Outer shell of a toy robot's left foot; an inner shell closes it at the middle plane. Positions are (behind the ankle's axis, above the floor), depths from the middle plane, in mm.

- Ankle pin: 3 mm, at (0, 42), right through. The shin runs 21.7 mm out.
- Leg link: 6.4 mm thick, on a 3 x 20 mm pin at (-20, 42).
- Gearbox: top at height 32.4 under the ankle, side face 18.8 mm out, with 2.7 mm holes at (4.5, 27.3) and (-25, 11). It carries the axle at (1, 12).
- Tyres: 24 mm across, out to 23.6 mm.
- Rollers: 10 mm across and 7 wide, on 2 x 16 mm pins at (-53.5, 5) and (28.5, 6).
- Wires: the motor's two, 0.9 mm thick, come in from above at (-7.5, 46), 4.5 mm to the inner side of the middle plane.

The weight, 10 N on one foot, is shared by both shells and must reach the gearbox without bending the sole. A blue insert decorates the toe. 100,000 a year.

The load decides the inside. Under the ankle's boss stands a T-shaped rib whose foot, 8 mm wide, rests on top of the gearbox. Half of the 10 N goes straight down through it to the axle, and the sole carries almost nothing. Two pins of 2.6 mm enter the gearbox's side and only locate it.

Other bosses hold the ends of the roller pins and the link's pin. They stop 0.2 mm short of rollers and link, which keeps both in the middle of the foot.

The shell is white ABS, 1.5 mm thick, moulded open toward the middle plane. It's 107 mm long, to cover both rollers. The sole lies 2.5 mm above the floor, with an opening that leaves at least 1 mm round the tyre. Two screw posts, at toe and heel, take the inner shell's screws, and two 3.1 mm holes take the toe insert's pegs. A way through the top lets link and wires in.

The roller pins end 8 mm out, where the taper of their bores grips them, but the bores run on to 20 mm and leave at least 1.2 mm of plastic to the outside, the least under the toe's bore. If they stopped behind the pins, at 8.2 mm, the bosses would be solid to the outer wall at about 20 mm. That's plastic over 5 mm thick behind a 1.5 mm wall: it would leave sink marks in the white outside and slow the moulding. Solid bosses behind the gearbox's two pins, 4 mm across from 18.9 mm out to the wall, would mark it as well, so each is a cross of ribs about 1 mm thick. The pins are crosses too: behind a round pin, the mould couldn't reach the spaces between the ribs.

The model, in build123d:

```python
"""Left outer foot. x runs outward from the middle plane, y to the back and z up from the floor; the ankle's axis lies at y = 13."""

import math
from functools import cache
from build123d import *

WALL = 1.5
DRAFT = 1.0  # degrees
CORNER_R = WALL / 2
ROOT_R = 0.5
SHARP = 40  # faces that turn by more degrees than this meet in a corner
CURVE = -1  # in an outline, in place of a radius: the corner only steers a curve
HIP_Y = 13
ANKLE_Z = 42
SOLE_Z = 2.5
ANKLE_FACE = 21.5
FOOT_SKIRT = [(SOLE_Z, -55, 52, 32, (0.6, 0.7), -0.02, 0), (10, -55, 52, 32, (0.6, 0.7), 0, 0), (16, -54, 51, 31, (0.6, 0.7), 0, 0),
              (18.5, -51, 48, 28, (0.6, 0.7), 0.03, 0)]
FOOT_DOME = [(12, -54, 50, 30, (0.62, 0.7), 0, 0), (20, -52, 48.5, 28.8, (0.62, 0.7), 0, 0), (27, -46, 46.5, 26.5, (0.6, 0.7), 0, 2),
             (33, -36, 44, 24, (0.6, 0.68), 0, 4), (39, -20.5, 40, 21, (0.6, 0.66), 0, 7), (44, -12.5, 32, 18, (0.62, 0.64), 0, 8),
             (49, -10.5, 22, 14, (0.66, 0.62), 0.02, 7)]
TOE_BUTTON = ((16, -43.8, 23.4), (0.58, -0.66, 0.47), 6)
TOE_PEGS = [(-19, 31), (-9, 28)]
HEEL = [(20, 17), (56, 17), (56, 29), (38, 29, CURVE)]
PILOT_D, CLEAR_D, POST_D, SPIGOT_D = 2.1, 2.8, 5.4, 4.2
WELL_D, WELL_BORE, WELL_FLOOR = 7.8, 5.4, 2.5
BOSS_DRAFT, LEAST_DRAFT, SHUT_OFF = 0.7, 0.55, 3.2  # the last at the edges of deep notches
PEG_D, GLUE_PLAY = 3, 0.1  # trim is cemented on pegs
PIN_D = 3
GEAR_PIN_D = 2
RUN = 0.2
LEAD_IN = 0.3  # at the mouths of bores
FOOT_SCREWS = [(-46, 13, 0), (45, 15, 0)]
LINK_Y = -7
LINK_SECTION = (8, 6.4)
GEAR_PLAY = 0.05
MOTOR = (20.1, 15.1, 25)  # 130 size, with a 2 mm shaft
MOTOR_TAIL = (10, 2.3)
WHEEL_D = 24
WHEEL_WIDTH = 4.6
WHEEL_X = 19
AXLE_Y = 14
FOOT_STAGES = [(0.5, 10, 25), (0.5, 10, 26), (0.5, 10, 28), (0.5, 10, 28)]  # from the axle to the motor, 51 : 1
FOOT_TRAIN = [112, 165, 195, 198]  # the way from each shaft to the next
CASE_X = 3
LID_X = 16.7
LID_WALL = 2.1
CASE_TOP, FIN_TOP, SEAT_X = 32.4, 25.3, 10  # the foot stands on the case's top, and on a fin over the far wheel's bearing
CASE_PEGS = [(17.5, 27.3), (-12, 11)]
ROLLER_D, ROLLER_WIDTH, HEEL_LIFT = 10, 7, 1  # the heel's roller is lifted, so that the driven wheels always carry weight
ROLLERS = {"toe": (-40.5, ROLLER_D / 2), "heel": (41.5, ROLLER_D / 2 + HEEL_LIFT)}


def slope(degrees):
    return math.tan(math.radians(degrees))


def polar(radius, degrees, centre=(0, 0)):
    return (centre[0] + radius * math.cos(math.radians(degrees)), centre[1] + radius * math.sin(math.radians(degrees)))


def flipped(outline):
    return [(-p[0], *p[1:]) for p in reversed(outline)]


def symmetric(outline):
    """The whole outline from its right half."""
    return outline + [p for p in flipped(outline) if p[0]]


def oblong(u0, u1, v0, v1, radius=0):
    return [(u0, v0, radius), (u1, v0, radius), (u1, v1, radius), (u0, v1, radius)]


def inset(outline, by):
    """The outline moved inward all round; corner radii follow."""
    corners = [Vector(*p[:2]) for p in outline]
    sense = math.copysign(1, sum(a.cross(b).Z for a, b in zip(corners, corners[1:] + corners[:1])))
    moved = []
    for i, here in enumerate(corners):
        come, go = (here - corners[i - 1]).normalized(), (corners[(i + 1) % len(corners)] - here).normalized()
        there = here + Vector(-come.Y - go.Y, come.X + go.X) * (sense * by / (1 + come.dot(go)))
        radius = outline[i][2] if len(outline[i]) > 2 else 0
        moved.append((there.X, there.Y, max(radius - by * math.copysign(1, sense * come.cross(go).Z), 0.15) if radius > 0 else radius))
    return moved


def contour(outline, place):
    """A closed wire through corners (u, v) or (u, v, radius); place(u, v) puts them in space."""
    corners, radii = [place(*p[:2]) for p in outline], [p[2] if len(p) > 2 else 0 for p in outline]
    turns = []
    for i, (here, radius) in enumerate(zip(corners, radii)):
        j = (i + 1) % len(corners)
        if radius == CURVE:
            a, b = ((here + corners[k]) / 2 if radii[k] == CURVE else corners[k] for k in (i - 1, j))
            turns.append((a, Edge.make_bezier(a, here, b), b))
        elif radius:
            back, on = (corners[i - 1] - here).normalized(), (corners[j] - here).normalized()
            half = math.radians(back.get_angle(on)) / 2
            a, b = here + back * (radius / math.tan(half)), here + on * (radius / math.tan(half))
            turns.append((a, Edge.make_three_point_arc(a, here + (back + on).normalized() * (radius / math.sin(half) - radius), b), b))
        else:
            turns.append((here, None, here))
    edges = []
    for (_, bend, end), (start, _, _) in zip(turns, turns[1:] + turns[:1]):
        edges += [bend] * bool(bend) + ([Edge.make_line(end, start)] if (end - start).length > 1e-6 else [])
    return Wire(edges)


def smoothed(rows, count):
    """Rows at even steps, on curves that pass through the given ones and never overshoot them."""
    steps = [math.hypot(b[0] - a[0], max(abs(q - p) for p, q in zip(a[1:4], b[1:4]))) for a, b in zip(rows, rows[1:])]
    rates = [[(q - p) / h for p, q in zip(a, b)] for a, b, h in zip(rows, rows[1:], steps)]
    slopes = [rates[0], *([2 * p * q / (p + q) if p * q > 0 else 0 for p, q in zip(a, b)] for a, b in zip(rates, rates[1:])), rates[-1]]
    out = []
    for i in range(count):
        s, k = i * sum(steps) / (count - 1), 0
        while k < len(steps) - 1 and s > steps[k]:
            s, k = s - steps[k], k + 1
        t, h = s / steps[k], steps[k]
        out.append([(1 + 2 * t) * (1 - t) ** 2 * a + t * (1 - t) ** 2 * h * p + t * t * (3 - 2 * t) * b + t * t * (t - 1) * h * q
                    for a, b, p, q in zip(rows[k], rows[k + 1], slopes[k], slopes[k + 1])])
    return out


def turned(profile, origin=(0, 0, 0), axis=(0, 0, 1), seam=None):
    """A solid of revolution from corners (radius, height) or (radius, height, corner radius)."""
    plane = Plane(origin, x_dir=seam, z_dir=axis)
    return Solid.revolve(Face(contour(profile, lambda r, h: plane.from_local_coords((r, 0, h)))), 360, Axis(origin, axis))


def gathered(result):
    solids = result.solids()
    return solids[0] if len(solids) == 1 else Compound(list(solids))


def fused(first, *others):
    return gathered(first.fuse(*others)) if others else first


def less(whole, *tools):
    return gathered(whole.cut(*tools))


def common(a, b):
    return gathered(a.intersect(b))


def corners(solid, sense, where=lambda point: True, longer=0):
    """The sharp edges of a solid, its outside corners (sense 1) or its inside ones (-1), that lie from end to end where the test says."""
    borders = {}
    for face in solid.faces():
        for edge in face.edges():
            borders.setdefault(edge, []).append((face, edge))
    sharp = ShapeList()
    for (face, edge), (other, _) in (pair for pair in borders.values() if len(pair) == 2):
        if edge.length > longer and all(where(edge @ along) for along in (0, 0.5, 1)):
            first, second = face.normal_at(edge @ 0.5), other.normal_at(edge @ 0.5)
            if first.get_angle(second) > SHARP and sense * first.cross(second).dot(edge % 0.5) > 0:
                sharp.append(edge)
    return sharp


def join(*solids):
    add(list(solids))


def cut(*solids):
    add(list(solids), mode=Mode.SUBTRACT)


class Half:
    """One side of a mould's parting plane. w runs out of the plane along the pull; u and v are the two other axes in the order x, y, z."""

    def __init__(self, axis, sign, parting=0):
        self.axis, self.sign, self.parting = "XYZ".index(axis), sign, parting
        self.pull = self.at(0, 0, 1) - self.at(0, 0, 0)

    def at(self, u, v, w=0):
        point = [u, v]
        point[self.axis:self.axis] = [self.parting + self.sign * w]
        return Vector(*point)

    def pad(self, outline, w0, w1, draft=DRAFT, true_at=None):
        """A prism that narrows along the pull (widens, if draft is negative); the outline holds at w0, or at true_at."""
        level = w0 if true_at is None else true_at
        return Solid.make_loft([contour(inset(outline, (w - level) * slope(draft)), lambda u, v: self.at(u, v, w)) for w in (w0, w1)], ruled=True)

    def peg(self, spot, diameter, w0, w1, draft=0):
        """A round pin or hole, of this diameter at w0."""
        plane, far = Plane(self.at(*spot, w0), z_dir=self.pull * math.copysign(1, w1 - w0)), diameter / 2 - (w1 - w0) * slope(draft)
        return Solid.make_cone(diameter / 2, far, abs(w1 - w0), plane) if draft else Solid.make_cylinder(diameter / 2, abs(w1 - w0), plane)

    def tube(self, spot, outer, bore, w0, w1=70):
        """A hollow boss whose wall thickens from its tip at w0 toward its root."""
        grown = abs(w1 - w0) * slope(DRAFT)
        return turned([(bore / 2, w0), (outer / 2, w0), (outer / 2 + grown, w1), (bore / 2 - grown, w1)], self.at(*spot), self.pull)

    def depth(self, solid, spot):
        """How far the solid reaches along the pull at that spot."""
        start = self.at(*spot)
        return max((point - start).dot(self.pull) for point, _ in solid.find_intersection_points(Axis(start, self.pull)))

    def seat(self, spot, w):
        """The place of a screw or pin that stands on this spot and looks along the pull."""
        return Location(Plane(self.at(*spot, w), x_dir=self.at(1, 0) - self.at(0, 0), z_dir=self.pull))

    def rib(self, outline, w0=-3, w1=70):
        """A rib that stands from the wall to w0; it is taken out of the room inside a shell."""
        return self.pad(outline, w0, w1, -BOSS_DRAFT, max(w0, 0))

    def above(self, solid, level=0):
        return less(solid, self.pad(oblong(-400, 400, -400, 400), level - 100, level, 0))

    def eased(self, room, radius=CORNER_R, beyond=0):
        """The room or cutter with those of its corners rounded that lie this far along the pull or farther."""
        edges = [edge for edge in corners(room, 1) if (edge @ 0.5 - self.at(0, 0)).dot(self.pull) > beyond + 0.01] if radius else []
        return room.fillet(radius, edges) if edges else room

    def post(self, spot, diameter, w0, w1, draft, radius=ROOT_R):
        """A peg that stands on a flat wall at w0, with the round at its root; the round ends a hair inside the wall."""
        near, far, foot = diameter / 2, diameter / 2 - (w1 - w0) * slope(draft), w0 - 0.02
        return turned([(0, foot - 0.3), (near + radius, foot - 0.3), (near + radius, foot), (near, foot, radius), (far, w1), (0, w1)], self.at(*spot), self.pull,
                      self.at(1, 0) - self.at(0, 0))

    def hull(self, rows, wall=0, ends=(True, True), across=False, level=None):
        """A smooth half body through rows (v, u0, u1, depth, fullness, fall, crest); with wall, the room inside it or, if negative, a larger body.
        ends: which are closed. across: the rows follow u in place of v."""
        rows = [[*r[:4], *(r[4] if isinstance(r[4], tuple) else (r[4], r[4])), r[5], r[6] if len(r) > 6 else (r[1] + r[2]) / 2] for r in rows]
        rows = smoothed(rows, 2 * len(rows) + 1)
        near = [(rows[max(k - 1, 0)], rows[min(k + 1, len(rows) - 1)]) for k in range(len(rows))]
        moved = []
        for row, (a, b) in zip(rows, near):
            steep = [min(math.hypot(1, (b[i] - a[i]) / (b[0] - a[0])), 3.2) for i in (1, 2, 3)]
            moved.append([row[0], row[1] + wall * steep[0], row[2] - wall * steep[1], row[3] - wall * steep[2], *row[4:], max(steep[:2])])
        if wall > 0:
            for way, closed in zip((1, -1), ends):
                moved = moved[::way]
                limit = moved[0][0] + way * (wall if closed else -0.8)
                inside = [r for r in moved[1:] if (r[0] - limit) * way > 0.3 * abs(moved[1][0] - moved[0][0])]
                a, b = moved[-len(inside) - 1], inside[0]
                moved = ([[p + (q - p) * (limit - a[0]) / (b[0] - a[0]) for p, q in zip(a, b)]] + inside)[::way]
        under, sections = 2 if wall > 0 else 1, []
        for v, u0, u1, depth, full0, full1, fall, crest, steep in moved:
            place = (lambda u, w: self.at(v - fall * w, u, w)) if across else (lambda u, w: self.at(u, v - fall * w, w))
            quarters = []
            for rim, full in ((u0, full0), (u1, full1)):
                rise = full * (depth + under)
                lean = math.copysign(rise * slope(1.3 * DRAFT) * steep, crest - rim)
                quarters.append([place(rim, -under), place(rim + lean, rise - under), place(crest + (rim - crest) * full, depth), place(crest, depth)])
            sections.append(Wire([Edge.make_bezier(*quarters[0]), Edge.make_bezier(*quarters[1][::-1]), Edge.make_line(quarters[1][0], quarters[0][0])]))
        return self.above(Solid.make_loft(sections), -(wall > 0) if level is None else level)

    def facets(self, levels, wall=0, ends=(True, True)):
        """A faceted half body, the same on both sides, through levels (v, fall, corners (u, w) from the parting to the middle); wall as for hull."""
        sections = []
        for k, (v, fall, corners) in enumerate(levels):
            a, b = levels[max(k - 1, 0)], levels[min(k + 1, len(levels) - 1)]
            steep = min(math.hypot(1, (b[2][-1][1] - a[2][-1][1]) / (b[0] - a[0])), 1.4)
            (u0, _), (u1, w1) = corners[:2]
            outline = inset(symmetric([(u0 + (u0 - u1) * 6 / w1, -6), *corners[1:]]), wall * steep)
            if wall > 0 and k in (0, len(levels) - 1):
                v += (wall if ends[k > 0] else -0.8) * (-1 if k else 1)
            sections.append(contour(outline, lambda u, w: self.at(u, v - fall * w, w)))
        return self.above(Solid.make_loft(sections, ruled=True), -(wall > 0))

    def button(self, centre, facing, radius, flare=0.3, height=9):
        """A round boss on a slanted wall, whose side follows the pull, and the dish in its face."""
        boss = Solid.make_loft([Wire.make_circle(r, Plane(Vector(centre) - self.pull * w, z_dir=facing))
                                for r, w in ((radius + flare * height, height), (radius, 0))], ruled=True)
        return boss, turned([(0, -0.7), (0.78 * radius - 1.3, -0.7), (0.78 * radius + 0.55, 0.3), (0, 0.3)], centre, facing)


def turn(outline, degrees, centre=(0, 0)):
    """The outline turned about the origin, and then moved to centre."""
    return [(*polar(math.hypot(*p[:2]), degrees + math.degrees(math.atan2(p[1], p[0])), centre), *p[2:]) for p in outline]


def pilot(half, spot, start, depth):
    """The cored hole that a tapping screw cuts its thread in."""
    return half.peg(spot, PILOT_D, start, start + min(depth, 21), LEAST_DRAFT)


def hollow(half, room, screws=(), heads=False, inner=(), spigots=True):
    """Hollows the shell in hand, and leaves its ribs and bosses (inner) standing. At each screw it gets a post or, on the side of the heads, a well."""
    places = [((u, v), -joint if heads else joint) for u, v, joint in screws]
    across = WELL_D if heads else POST_D
    bosses = [*inner, *(half.peg(spot, across, start or -3, 70, -BOSS_DRAFT) for spot, start in places)]
    cut(less(room, *bosses) if bosses else room)
    stubs = [half.peg(spot, across, start, 0, -BOSS_DRAFT) for spot, start in places if start < 0]
    if heads:
        holes = [turned([(0, start - 1), *[((SPIGOT_D + 0.25) / 2, start - 1), ((SPIGOT_D + 0.25) / 2, start + 1), (CLEAR_D / 2, start + 1)] * spigots,
                         *[(CLEAR_D / 2, start - 1)] * (not spigots),
                         (CLEAR_D / 2, start + WELL_FLOOR), (WELL_BORE / 2, start + WELL_FLOOR), (WELL_BORE / 2 + 60 * slope(BOSS_DRAFT), start + WELL_FLOOR + 60),
                         (0, start + WELL_FLOOR + 60)], half.at(*spot), half.pull) for spot, start in places]
    else:
        stubs += [half.peg(spot, SPIGOT_D, start - 0.9, start) for spot, start in places if spigots]
        holes = [pilot(half, spot, start - 1, half.depth(room, spot) - start + 0.7) for spot, start in places]
    if stubs:
        join(*stubs)
    if holes:
        cut(*holes)


def lead_in(half, spot, bore, mouth, way):
    """The chamfer at the mouth of a bore that goes on along the pull (way 1) or against it (-1)."""
    return half.peg(spot, bore + 2 * LEAD_IN + 0.2, mouth - way * 0.1, mouth + way * (LEAD_IN + 0.1), way * 45)


def peg_holes(half, skin, pegs, peg_d=PEG_D):
    return [half.peg(spot, peg_d + GLUE_PLAY, half.depth(skin, spot) - 8, 70) for spot in pegs]


def centres(stage):
    module, pinion, wheel = stage
    return module * (pinion + wheel) / 2 + GEAR_PLAY


def meshed(stage, wheel_angle, way):
    """The angle at which a pinion, which lies that way from its wheel, meshes with it."""
    _, pinion, wheel = stage
    return way + 180 - (180 - wheel * (way - wheel_angle)) / pinion


AXLE = (AXLE_Y, WHEEL_D / 2)
FOOT_SHAFTS, FOOT_ANGLES = [AXLE], [0]
for stage, way in zip(FOOT_STAGES, FOOT_TRAIN):
    FOOT_SHAFTS.append(polar(centres(stage), way, FOOT_SHAFTS[-1]))
    FOOT_ANGLES.append(meshed(stage, FOOT_ANGLES[-1], way))
FOOT_MOTOR = FOOT_SHAFTS[-1]


@cache
def foot_skin(sign, wall=0):
    half = Half("X", sign)
    return fused(half.hull(FOOT_SKIRT, wall), half.hull(FOOT_DOME, wall))


@cache
def foot_outside(sign):
    half, (centre, facing, radius) = Half("X", sign), TOE_BUTTON
    boss, dish = half.button((sign * centre[0], *centre[1:]), (sign * facing[0], *facing[1:]), radius, 0.05, 10.5)
    with BuildPart() as part:
        join(foot_skin(sign), boss, half.peg((HIP_Y, ANKLE_Z), 7.5, 14, ANKLE_FACE, 3))
        join(common(half.hull(FOOT_DOME, -0.9), half.pad(HEEL, -3, 40, true_at=0)))
        cut(dish)
    return part.part


def facing(sign, x, spot, angle=0):
    """The place of a piece whose axis runs across the robot, toward +x or -x; its own x lies at this angle from +y."""
    return Pos(x, *spot) * Rot(angle, 0, 0) * Location(Plane((0, 0, 0), x_dir=(0, 1, 0), z_dir=(sign, 0, 0)))


sign = 1
heads = False

half, rollers, link, ankle = Half("X", sign), ROLLERS.values(), (LINK_Y, ANKLE_Z), (HIP_Y, ANKLE_Z)
gearbox, pegs, seat = (LID_X + LID_WALL, CASE_PEGS, CASE_TOP - (SEAT_X - CASE_X) * slope(BOSS_DRAFT)) if sign > 0 else (-CASE_X, CASE_PEGS[:1], FIN_TOP - (SEAT_X + CASE_X) * slope(BOSS_DRAFT))
cheek, tail = LINK_SECTION[1] / 2 + RUN, MOTOR[2] + MOTOR_TAIL[1] - CASE_X + 0.1
inner = [*(half.peg(spot, 5, ROLLER_WIDTH / 2 + RUN, 40, -BOSS_DRAFT) for spot in rollers), half.peg(link, 6.5, cheek, 40, -BOSS_DRAFT),
         half.peg(ankle, 6.5, SEAT_X, 40, -BOSS_DRAFT)]
for u, v in pegs:  # pins that locate the gearbox; they and their bosses are crosses of thin ribs, open toward the parting
    cross = fused(half.rib(oblong(u - 3, u + 3, v - 0.4, v + 0.4), gearbox - 2.1), half.rib(oblong(u - 0.4, u + 0.4, v - 3, v + 3), gearbox - 2.1))
    inner.append(common(fused(half.peg((u, v), 2.6, gearbox - 2, gearbox + 1), half.peg((u, v), 4, gearbox + 0.05, 40, -BOSS_DRAFT)), cross))
inner.append(half.rib(turn(symmetric([(4, 0), (4, 1.3), (0.65, 1.3), (0.65, ANKLE_Z - seat)]), 0, (HIP_Y, seat + 0.04)), SEAT_X + 0.3))  # the seat that brings the weight from the ankle to the gearbox
if sign < 0:
    inner.append(half.tube(FOOT_MOTOR, 6.4, 3.6, tail, 40))  # it holds the motor by its boss, clear of the shaft
with BuildPart() as part:
    join(foot_outside(sign))
    hollow(half, foot_skin(sign, WALL), FOOT_SCREWS, heads, inner)
    if sign < 0:
        join(half.peg(pegs[0], 3.95, gearbox + 0.05, 0, -BOSS_DRAFT))
    cut(half.pad(oblong(AXLE_Y - 10.5, AXLE_Y + 10.5, 0, 5.5), -1, WHEEL_X + WHEEL_WIDTH + 1.3, SHUT_OFF, WHEEL_X + WHEEL_WIDTH),
        *(half.pad(oblong(y - 5.7, y + 5.7, 0, 9), -1, ROLLER_WIDTH / 2 + RUN) for y, _ in rollers))
    cut(*(half.peg(spot, GEAR_PIN_D + 0.1, 2, 20, LEAST_DRAFT) for spot in rollers),  # they run on past the pins' ends, and core the bosses
        half.peg(link, PIN_D + 0.16, 2, 10.2, LEAST_DRAFT), lead_in(half, link, PIN_D + 0.1, cheek, 1),
        half.peg(ankle, PIN_D + 0.08, ANKLE_FACE - 2, 25), half.peg(ankle, PIN_D + 0.08, ANKLE_FACE - 2, SEAT_X - 1, BOSS_DRAFT))
    cut(half.pad([(LINK_Y - 4, ANKLE_Z - 0.5), (LINK_Y + 7, ANKLE_Z - 0.5), (LINK_Y + 9, ANKLE_Z + 8), (LINK_Y - 12, ANKLE_Z + 8)], -1, cheek - 0.05),
        half.pad(oblong(LINK_Y + 8, HIP_Y - 4, 45, 52), -1, 7))  # ways for the link and the wires
    cut(*peg_holes(half, foot_skin(sign), TOE_PEGS))

result = part.part
```
